In a lifting table a gas spring pushes on a pin that spans two links. The spring's head must stay midway between them, and this part keeps it there, one on each side.

- Pin: 11.95 mm in diameter, ground steel.
- Gap between the head's side face and the link's inner face: 20.2 mm.
- The head's face is 22 mm wide round the pin.
- The head turns a little against the part as the table rises; the link's painted face must not be scuffed.
- Only light side forces; the spring's thrust goes straight into the pin.
- Damp, hairy surroundings, and nobody will oil it.
- 4,000 a year.

It only fills a gap and rubs gently, dry, against metal and paint. Acetal does that without oil or rust, and turns cleanly from bar with no tool to pay for.

The length is 20 mm in a 20.2 mm gap, so the head is held central but never pinched when the links are tightened. The 12.2 mm bore slips over the 11.95 mm pin by hand.

The outside is 18 mm. That leaves a 2.9 mm wall, a broad ring to bear on the link, and stays within the head's 22 mm face. One outer edge has a 0.5 mm chamfer; the other end is left plain.

The part in CadQuery (millimetres):

```python
"""Spring spacer."""

import cadquery as cq

SLEEVE_L = 58
BUSH_FLANGE = 1
END_PLAY = 0.2
CHAMFER = 0.5
LINK_IN = SLEEVE_L / 2 + BUSH_FLANGE + END_PLAY
HEAD_W = 20
SPACER_D, SPACER_BORE, SPACER_L = 18, 12.2, LINK_IN - HEAD_W / 2 - END_PLAY

result = (
    cq.Workplane("XY")
    .circle(SPACER_D / 2)
    .extrude(SPACER_L)
    .faces(">Z")
    .chamfer(CHAMFER)
    .faces(">Z")
    .workplane()
    .hole(SPACER_BORE)
)
```
